- Job: hangs a lift-rotor boom under an aircraft's wing and passes its loads to two spars inside the wing.
- Datum: boom axis, running fore and aft; distances aft of the front spar.
- Boom: 14 mm carbon tube with a slot, 28.7 × 8.7 mm, in its top wall at 27 mm. It is held from below by two caps, 12 mm long, centred at −22 and 72 mm, each with M3 screws 11 mm either side of the axis.
- Spars, square to the boom: 14 mm tube at 0, 22.5 mm up; 8 mm tube at 50 mm, 21 mm up.
- Wing underside: 11 mm above the axis at the front spar, 13 mm at the rear. The wing has openings 10.6 mm wide for whatever reaches the spars.
- Two motor leads, 4.2 mm thick, rise from the boom's slot into the wing.
- Load: 24 N up from a motor at −218 mm, at 230 mm, or both. A leg stands under each motor, its foot 160 mm below the axis; on landing both legs touch, and each brings 17 N up and, with drift, 10 N sideways as well.
- 100 a year.

The rings are pulled hardest by the front motor alone. 24 N at 218 mm, held by spars 50 mm apart, pulls 24 × 218 / 50 = 105 N on the rear one. So the mount grips the spars themselves and does not rely on glue to the wing skin.

Two posts, 10 mm wide, rise into the wing with a ring round each spar. The walls are 2 mm, so the rear post's 40 mm² sees 2.6 MPa. A drifting landing on both legs bends the rings harder: 2 × 10 N at 182 mm below the spars, over 2 × 4 × 10² / 6 = 133 mm³, is 27 MPa. With 1 MPa from the two 17 N, that is about 60% of PETG's 45 MPa. The piece is filament-printed in PETG on its side, which runs the layers round the rings.

Below, a saddle 106 mm long and 24 mm wide follows the wing's underside and seats the boom in a 14 mm groove. Its ends widen to 30 mm for the caps' threaded inserts. Between them the sides are cut away to save weight.

The leads pass through a 26 × 6 mm opening. Its 1.2 mm rim drops into the boom's slot, where it covers the cut carbon edge and also stops the boom from turning. A drifting landing on both legs twists the boom by 2 × 10 × 160 = 3200 N mm, which the caps' grip takes before the rim does: at a friction of 0.2 it needs 3200 / (2 × 2 × 0.2 × 7) = 571 N from each cap, or 286 N from each screw.

The part in CadQuery (millimetres):

```python
"""Right boom mount, drawn where it stands in the aircraft.

x runs outboard from the aircraft's middle and z up from the wing's chord plane. s is the station behind the nose tip, so y = -s.
The boom's axis lies at x = 180, z = -20, and the front spar at s = 254.
"""

import math
import cadquery as cq

LINES = [
    (0, -4, 607, 42, 7.5),
    (15, 0.5, 597, 41.5, 7.4),
    (30, 12, 562, 39.8, 7),
    (40, 27, 529, 36.8, 6.4),
    (50, 47, 494, 31.8, 5.5),
    (60, 69, 464, 27.4, 4.8),
    (70, 88, 441, 24, 4.3),
    (85, 107.5, 415, 20, 3.8),
    (100, 121.5, 398, 17.3, 3.5),
    (130, 143, 378, 14.2, 3.2),
    (160, 161, 369, 12.4, 3),
    (180, 173, 367, 11.6, 2.9),
    (200, 184.5, 368.5, 11.1, 2.8),
    (232.5, 203.5, 379.5, 10.5, 2.7),
]
TIP = (612, 426, 530.5, 6.2, 1.6)  # the outer wing runs straight from the last row to this one
REFLEX = 0.85  # the camber line crosses the chord here
TRAILING = 0.9  # thickness of the trailing edge, two beads
FIT = 0.3  # bores over the spars
GLUE = 0.1
FAR = 800  # reaches past the whole aircraft
BODY_SIDE = 122
JOINT = LINES[-1][0]
TUBE_14 = (14, 12)
TUBE_8 = (8, 6)
FRONT_SPAR_S = 254
FRONT_SPAR_Z = 2.5
REAR_SPAR_S = 304
REAR_SPAR_Z = 1
BOOM_X = 180
BOOM_Z = -20
SADDLE_W, SADDLE_FROM, SADDLE_TO = 24, 226, 332
CAP_L = 12
CAP_W = 30
CAP_GAP = 0.4
CAP_SCREW_X = 11
POST_W, POST_WALL = 10, 2
WIRE_SLOT_S, WIRE_SLOT_L, WIRE_SLOT_W, LINER, LINER_Z = 281, 26, 6, 1.2, 4.2
INSERT_D = 4
INSERT_HOLE = 6
SIDES = (1, -1)


def faired(rows, at):
    """The row at a place between the given rows, on a fair curve through them."""
    keys = [row[0] for row in rows]
    k = min(max(sum(key <= at for key in keys) - 1, 0), len(rows) - 2)

    def slope(i, c):
        a, b = max(i - 1, 0), min(i + 1, len(rows) - 1)
        if i in (a, b):
            return (rows[b][c] - rows[a][c]) / (keys[b] - keys[a])
        before, after = keys[i] - keys[a], keys[b] - keys[i]
        return ((rows[i][c] - rows[a][c]) / before * after + (rows[b][c] - rows[i][c]) / after * before) / (before + after)

    h = keys[k + 1] - keys[k]
    t = (at - keys[k]) / h
    return [(1 + 2 * t) * (1 - t) ** 2 * rows[k][c] + t * t * (3 - 2 * t) * rows[k + 1][c] + h * t * (1 - t) * ((1 - t) * slope(k, c) - t * slope(k + 1, c)) for c in range(1, len(rows[0]))]


def outer_row(x):
    return [a + (b - a) * (x - JOINT) / (TIP[0] - JOINT) for a, b in zip(LINES[-1], TIP)]


def row(x):
    """Leading edge, trailing edge, half thickness and camber at x."""
    if abs(x) >= JOINT:
        return outer_row(abs(x))[1:]
    return faired([(-LINES[1][0], *LINES[1][1:]), *LINES, outer_row(JOINT + 5)], abs(x))


def thickness_form(u):
    """Half thickness along the chord, 1 at its greatest."""
    return math.sqrt(u) * (1 - u) * math.sqrt(27) / 2


def surface(x, s, side=1):
    """Height of the upper (1) or lower (-1) surface."""
    lead, trail, half, camber = row(x)
    u = min(max((s - lead) / (trail - lead), 0), 1)
    return camber * u * (1 - u) * (REFLEX - u) / 0.115 + side * (half * thickness_form(u) + TRAILING / 2 * u)


def spread(count):
    """Fractions of the chord, close together at the nose."""
    return [(k / count) ** 2 for k in range(count + 1)]


def closed_section(points):
    """One curve from the trailing edge round the nose and back, closed by the blunt edge."""
    curve = cq.Edge.makeSpline(points, parameters=list(range(len(points))))
    return cq.Wire.assembleEdges([curve, cq.Edge.makeLine(points[-1], points[0])])


def aerofoil(x):
    """The outer section at x."""
    lead, trail = row(x)[:2]
    stations = [lead + (trail - lead) * u for u in spread(16)]
    upper = [cq.Vector(x, -s, surface(x, s, 1)) for s in stations[::-1]]
    lower = [cq.Vector(x, -s, surface(x, s, -1)) for s in stations[1:]]
    return closed_section(upper + lower)


def lofted(x0, x1, count):
    places = [x0 + (x1 - x0) * k / count for k in range(count + 1)]
    return cq.Solid.makeLoft([aerofoil(x) for x in places])


def blend():
    """The right inner wing."""
    return cq.Workplane(obj=lofted(BODY_SIDE - 4, JOINT + 2, 10))


def aft(s0, s1):
    """The range of y between two stations."""
    return -s1, -s0


def about(middle, size):
    return middle - size / 2, middle + size / 2


def plan(z=0):
    """Sketches in (x, s); they extrude downward."""
    return cq.Workplane(cq.Plane((0, 0, z), (1, 0, 0), (0, 0, -1)))


CAP_STATIONS = (SADDLE_FROM + CAP_L / 2, SADDLE_TO - CAP_L / 2)


def block(x, y, z):
    """A box between the given ranges."""
    middle = (sum(x) / 2, sum(y) / 2, sum(z) / 2)
    return cq.Workplane("XY", origin=middle).box(x[1] - x[0], y[1] - y[0], z[1] - z[0])


def post(s, z, d):
    """Holds a spar tube of diameter d above the saddle."""
    wide = d + FIT + 2 * POST_WALL
    foot = BOOM_Z + 8 - z
    return (
        cq.Workplane("YZ", origin=(BOOM_X, -s, z))
        .moveTo(-wide / 2, 0)
        .threePointArc((0, wide / 2), (wide / 2, 0))
        .lineTo(wide / 2, foot)
        .lineTo(-wide / 2, foot)
        .close()
        .moveTo(0, 0)
        .circle((d + FIT) / 2)
        .extrude(POST_W / 2, both=True)
    )


def make_right_boom_mount():
    low = BOOM_Z + CAP_GAP
    mount = block(about(BOOM_X, SADDLE_W), aft(SADDLE_FROM, SADDLE_TO), (low, 0))
    for s in CAP_STATIONS:
        mount = mount.union(block(about(BOOM_X, CAP_W), about(-s, CAP_L), (low, 0)))
    mount = mount.cut(block(about(BOOM_X, SADDLE_W), aft(SADDLE_FROM + CAP_L, SADDLE_TO - CAP_L), (low, BOOM_Z + 5.5)))
    mount = mount.cut(blend().translate((0, 0, -GLUE)))
    for s, z, d in ((FRONT_SPAR_S, FRONT_SPAR_Z, TUBE_14[0]), (REAR_SPAR_S, REAR_SPAR_Z, TUBE_8[0])):
        mount = mount.union(post(s, z, d))
    boom = cq.Workplane("XZ", origin=(BOOM_X, 0, BOOM_Z)).circle(TUBE_14[0] / 2).extrude(FAR)
    mount = mount.cut(boom)
    # lines the boom's slot for the leads, and keys the boom upright
    liner = (
        cq.Workplane("XY", origin=(BOOM_X, -WIRE_SLOT_S, BOOM_Z + LINER_Z))
        .slot2D(WIRE_SLOT_L + 2 * LINER, WIRE_SLOT_W + 2 * LINER, 90)
        .extrude(4)
    )
    mount = mount.union(liner).cut(wire_slot())
    return (
        mount.copyWorkplane(plan(low))
        .pushPoints([(BOOM_X + side * CAP_SCREW_X, s) for s in CAP_STATIONS for side in SIDES])
        .cskHole(INSERT_D, INSERT_D + 2 * FIT, 90, depth=INSERT_HOLE)
    )


def wire_slot():
    return (
        cq.Workplane("XY", origin=(BOOM_X, -WIRE_SLOT_S, BOOM_Z))
        .slot2D(WIRE_SLOT_L, WIRE_SLOT_W, 90)
        .extrude(-BOOM_Z)
    )


result = make_right_boom_mount()
```
